In an artificial stomach, water in a rigid jacket squeezes this soft sleeve, which holds an acid meal.

- Datum: the middle of the first joint, x level, z up. The sleeve leaves heading 203 degrees from +x and ends at (-85, 26) heading 150.
- Jacket's inside radius: 22 mm at (-32, -5), 20.5 at (-45, -0.5), 16.5 at (-57, 7.5).
- Both joints: flange bores 34.8 mm, gasket faces 2 mm apart, grooves of 1.6 mm radius on a 43.5 mm circle, lands from 48 mm.
- First joint: half the gap belongs to a neighbouring gasket.
- Last joint: the outer flange has no such bore but is a flat lid, whose rigid tube, 14.4 mm across, reaches 15 mm in from the joint's middle.
- It must seal both joints itself.
- Working range 28 to 78 mL at 35 mbar; jacket up to 100 mbar.
- Two a year.

The wall has to fold in to 28 mL and swell to 78 mL at only 35 mbar, so it must be very soft and even. I use platinum silicone of Shore 00-50, 1.5 mm thick, injected and cured hot round a former that sets the thickness everywhere.

Relaxed, it should sit mid-range, so I make it hold about 55 mL. Its outside radius is 18 mm along the bulb and 14 mm near the outlet, 2.5 to 4 mm short of the jacket. It reaches the jacket with about 20 % of stretch.

Each end is its own gasket. The first flange is 1.25 mm thick for its 1 mm share of the gap, and the last is 2.5 mm for the full 2 mm: 20 % of squeeze in both. Beads of 1.5 mm radius key into the grooves, on one side at the first joint and on both at the last. There the sleeve narrows to a 14.6 mm bore, which slips over the rigid tube.

The part in build123d (millimetres):

```python
"""Downstream membrane."""

import math
from functools import cache
from itertools import accumulate
from build123d import *

MID_TILT = 23  # the first joint's axis above level, towards +x
OUTLET = (-85, 26, 150)
LOFT_STEPS = 24
COLLAR_TO = 16
GLUE_GAP = 0.2
GROOVE_D, GROOVE_R = 43.5, 1.6
JOINT_GAP = 2  # between the two gasket faces, with the clamp tight
SKIN = 1.5  # square to the surface
SQUEEZE = 0.2  # of a flange's free thickness
SLEEVE_D, GASKET_D = 34.6, 47
THROAT_D = 14.4
SKIN_NECK_R = THROAT_D / 2 + GLUE_GAP / 2 + SKIN
DOWN_SKIN_ROWS = [(-31, -6.5, 180, 18), (-45, -0.5, 161, 18), (-57, 7.5, 149, 14)]


def place(at, way, side=(0, 1, 0)):
    """A frame at a point, with z along way and x as near to side as it can be."""
    z = Vector(way).normalized()
    return Plane(Vector(at), x_dir=Vector(side) - z * Vector(side).dot(z), z_dir=z).location


def station(x, z, heading):
    """A frame square to the body's centre line."""
    return place((x, 0, z), (math.cos(math.radians(heading)), 0, math.sin(math.radians(heading))))


def along(frame, z):
    return frame * Pos(0, 0, z)


def point(frame, x=0, y=0, z=0):
    return (frame * Pos(x, y, z)).position


def heading(frame):
    return frame.z_axis.direction


def circles(frames_and_radii):
    return [frame * Rot(0, 0, 40) * Face(Wire.make_circle(radius)) for frame, radius in frames_and_radii]


def outline(*points):
    """A closed outline of (radius, z) points, to revolve about z."""
    return Face(Wire.make_polygon([(r, 0, z) for r, z in points]))


DOWN_ENDS = (station(0, 0, MID_TILT + 180), station(*OUTLET))


def sections(ends, rows, reach, radii, wall=0, sleeved=False):
    """Circles that span a chamber from its greater to its lesser curvature. A wall is measured square to these two curves; if sleeved, they leave their ends without a kink."""
    rings = [(along(ends[0], reach), radii[0]), *((station(x, z, a), r) for x, z, a, r in rows), (along(ends[1], -reach), radii[1])]
    sides = [[point(frame, y=side * r) for frame, r in rings] for side in (1, -1)]
    run = [0, *accumulate(sum((side[k + 1] - side[k]).length for side in sides) / 2 for k in range(len(rings) - 1))]
    curves = [Edge.make_spline(side, [heading(end) for end in ends] if sleeved else None, parameters=run, scale=False).geom_adaptor() for side in sides]
    steps = [run[-1] * k / LOFT_STEPS for k in range(LOFT_STEPS + 1)]
    spans = [[Vector(c.Value(s)) + Vector(c.DN(s, 1)).normalized().cross(Vector(0, inward, 0)) for c, inward in zip(curves, (-wall, wall))] for s in steps]
    return circles((place((a + b) / 2, (b - a).cross(Vector(0, 1, 0))), (b - a).length / 2) for a, b in spans)


def sleeve_end(outer_r, both_sides):
    """A membrane's end, z from the joint into the chamber: flange, beads and the sleeve through the ferrule."""
    face = JOINT_GAP / 2
    free = face / (1 - SQUEEZE)
    start = -free if both_sides else face - free
    top = free if both_sides else face
    with BuildPart() as part:
        revolve(outline((outer_r - SKIN, start), (GASKET_D / 2, start), (GASKET_D / 2, top), (outer_r, top), (outer_r, COLLAR_TO + 0.5), (outer_r - SKIN, COLLAR_TO + 0.5)))
        for side in (1, -1) if both_sides else (1,):
            with BuildSketch(Plane.XZ):
                with Locations((GROOVE_D / 2, side * face)):
                    Circle(GROOVE_R - 0.1)
                    Rectangle(4, 4, align=(Align.CENTER, Align.MAX if side < 0 else Align.MIN), mode=Mode.INTERSECT)
            revolve()
    return part.part


def skin_sections(ends, rows, last_r, wall=0):
    return sections(ends, rows, COLLAR_TO + 0.5, (SLEEVE_D / 2, last_r), wall, sleeved=True)


def membrane(ends, rows, last_r):
    with BuildPart() as part:
        loft(skin_sections(ends, rows, last_r))
        loft(skin_sections(ends, rows, last_r, SKIN), mode=Mode.SUBTRACT)
        add([ends[0] * sleeve_end(SLEEVE_D / 2, False), ends[1] * Rot(0, 180, 0) * Rot(0, 0, 180) * sleeve_end(last_r, True)])
    return part.part


@cache
def make_downstream_membrane():
    return membrane(DOWN_ENDS, DOWN_SKIN_ROWS, SKIN_NECK_R)


result = make_downstream_membrane()
```
